Bars slide across the top of a punch press, whose fixed block lies 6 mm below the bar's path and needs a cover that brings it level. Taking the punch axis as origin, the block reaches from 94 mm behind to 56 mm in front and 219 mm to one side; a 390 mm disc turns by hand about an axis 161 mm to the other side, and a 60 mm column moves up and down through the cover 161 mm to the first side, where it may also shift 0.9 mm toward the punch. A neighbouring table starts 56.5 mm in front, a 16 mm steel pad stands against the block's back and rises to 1 mm below the bar's path, bars weigh up to about 57 kg, and 200 covers are needed a year.

The step fixes the thickness at 6 mm, and since the plate lies on solid steel, S235 is strong enough. A laser cuts the whole outline in one go.

The plate ends flush with the block at the front and side, and stays 0.5 mm short at the back. Toward the disc it follows an arc of 197 mm radius, which leaves 2 mm to the turning edge, too little for a bar's corner to drop into.

The column's hole is 64 mm. That is 2 mm of room all round, of which the column's shift of 0.9 mm leaves 1.1 mm. A 62 mm hole would leave only 0.1 mm. The laser-cut holes and the block's threads can set the plate further off than that, and the column would then rub on its edge.

Four M6 countersunk screws stand around the column, at ±38 mm front to back and 42 mm to either side of its axis. Their countersinks are 3.4 mm deep, so the heads lie flush under the sliding bar, with 2.6 mm of plate under them.

CAD program (CadQuery, mm):

```python
"""Block plate."""

import cadquery as cq

SIDES = (-1, 1)
COLUMN_D = 60
BLOCK_FRONT = 56
PAD_T = 16
BLOCK_PLATE_T = 6  # on the punch's block, level with the die disc
PUNCH_PRESS_X = 110
PUNCH_PRESS_SPAN = 322
PUNCH_PRESS_LENGTH = 438
DISC_R = 195
DISC_GAP = 2
SCREW_D = 6
SCREW_CLEARANCE = 6.6
BLOCK_PLATE_SCREWS = [(a * 38, PUNCH_PRESS_SPAN / 2 + b * 42) for a in SIDES for b in SIDES]

back = PAD_T - PUNCH_PRESS_X + 0.5

plate = (
    cq.Workplane("XY")
    .moveTo(back, 0)
    .rect(BLOCK_FRONT - back, PUNCH_PRESS_LENGTH / 2, centered=False)
    .extrude(-BLOCK_PLATE_T)
    .edges("|Z and >Y")
    .fillet(2)
)

# the turret's disc and the column
plate = (
    plate.moveTo(0, -PUNCH_PRESS_SPAN / 2)
    .circle(DISC_R + DISC_GAP)
    .cutThruAll()
    .moveTo(0, PUNCH_PRESS_SPAN / 2)
    .circle((COLUMN_D + 4) / 2)  # the column shifts by 0.9 toward the punch
    .cutThruAll()
)

# clearance holes, countersunk for sunk heads
plate = plate.pushPoints(BLOCK_PLATE_SCREWS).cskHole(SCREW_CLEARANCE, 2 * 1.12 * SCREW_D, 90)

result = plate
```
